Job: carry a robot's gripper from its wrist joint. One plate stands on each side, 47.6 mm apart inside, and both should be the same part (2,000 a year).

Measure from the wrist axis, forward along the hand. At 0 mm the near plate sits on a servo horn: 24 mm across, hub 7.2 mm, four 1.7 mm holes on an 8.4 mm radius for 2.2 mm thread-forming screws with a 5 mm flange, and a spline that fits only every 15°. The far plate runs there on a 7.3 mm pin. At 24.8 mm a spacer with 4-40 threads joins the plates. At 34.3 mm the gripper's base plate ends in a tab, 9.3 mm long and 3.2 mm thick, that passes through the side plate on its centre line.

The load is 85 g held up to 117 mm from the wrist. With the gripper's weight that is 0.14 N m at the wrist and 0.09 N m at the tab. The gripper must not nod. In front of 44 mm the space belongs to the gripper's motor mount.

The gripper must not nod, and that settles the tab's slot. A slot with a plain 0.2 mm of play lets a 9.3 mm tab tilt by 0.2 / 9.3, which is 1.8 mm at a load 82 mm ahead of it. So four round nibs, two above and two below, stand 3.1 mm apart and press on the 3.2 mm tab. They are narrow enough to give a little as the tab goes in. Polycarbonate stands this; acrylic would crack. The plate is laser-cut from 3.2 mm sheet.

Round the wrist it is a 24 mm disc, as large as the horn. A 7.6 mm hole clears the hub or runs on the pin, and two curved slots trim the spline's 15° steps.

From there the plate tapers from 20 mm to 7.2 mm at 41.8 mm, as the moment falls toward the front. At the middle of the slot two strips of about 3 mm remain: 90 N mm / 46 mm³ = 2.0 MPa.

CAD program (build123d, mm):

```python
"""Hand side plate. The wrist's axis is the origin, and forward along the hand is -x."""

from build123d import *

SHEET = 3.2  # 1/8 inch polycarbonate
SCREW_CLEAR = 3.3
TAPPING_CLEAR = 2.4
SPLINE_TEETH = 24
HORN_D = 24
HORN_R = 8.4  # circle of the horn's four holes
HUB_HOLE = 7.6
SPLINE_STEP = 360 / SPLINE_TEETH
HAND_L, HAND_ROOT, HAND_TIP = 41.8, 20, 7.2
HAND_SPACER_X = -24.8
TAB_X, TAB_L, TAB_PLAY = -34.3, 9.3, 0.2
NIB_R, NIB_PITCH, NIB_GRIP = 2, 6.4, 0.1  # four nibs in each slot press on the tab's faces


def horn_holes():
    """The horn's pilot, and two curved slots that trim a spline step each way: the screws are tightened with the servo driven to its centre.
    Each clamps 100 N, 12 MPa under its flange, and the two hold 0.5 N m by friction on the horn."""
    with BuildSketch(mode=Mode.PRIVATE) as holes:
        Circle(HUB_HOLE / 2)
        for side in (90, 270):
            with BuildLine(mode=Mode.PRIVATE):
                arc = CenterArc((0, 0), HORN_R, side - SPLINE_STEP, 2 * SPLINE_STEP)
            SlotArc(arc, TAPPING_CLEAR)
    return holes.sketch


def corners(sketch, *points):
    return [sketch.vertices().sort_by_distance((*p, 0))[0] for p in points]


def tab_slot():
    """Its nibs hold the gripper plate's tab without play, so that the gripper cannot pitch."""
    with BuildSketch(mode=Mode.PRIVATE) as slot:
        Rectangle(TAB_L + TAB_PLAY, SHEET + TAB_PLAY)
        with GridLocations(NIB_PITCH, SHEET - NIB_GRIP + 2 * NIB_R, 2, 2):
            Circle(NIB_R, mode=Mode.SUBTRACT)
    return slot.sketch


holes, slot = horn_holes(), tab_slot()
with BuildPart() as plate:
    with BuildSketch() as side:
        Circle(HORN_D / 2)
        Polygon((0, -HAND_ROOT / 2), (0, HAND_ROOT / 2), (-HAND_L, HAND_TIP / 2), (-HAND_L, -HAND_TIP / 2), align=None)
        fillet(corners(side, (-HORN_D / 3, HAND_ROOT / 2), (-HORN_D / 3, -HAND_ROOT / 2)), 5)
        fillet(side.vertices().group_by(Axis.X)[0], 2.5)
        add(holes, mode=Mode.SUBTRACT)
        with Locations((HAND_SPACER_X, 0)):
            Circle(SCREW_CLEAR / 2, mode=Mode.SUBTRACT)
        with Locations((TAB_X, 0)):
            add(slot, mode=Mode.SUBTRACT)
    extrude(amount=SHEET)

result = plate.part
```
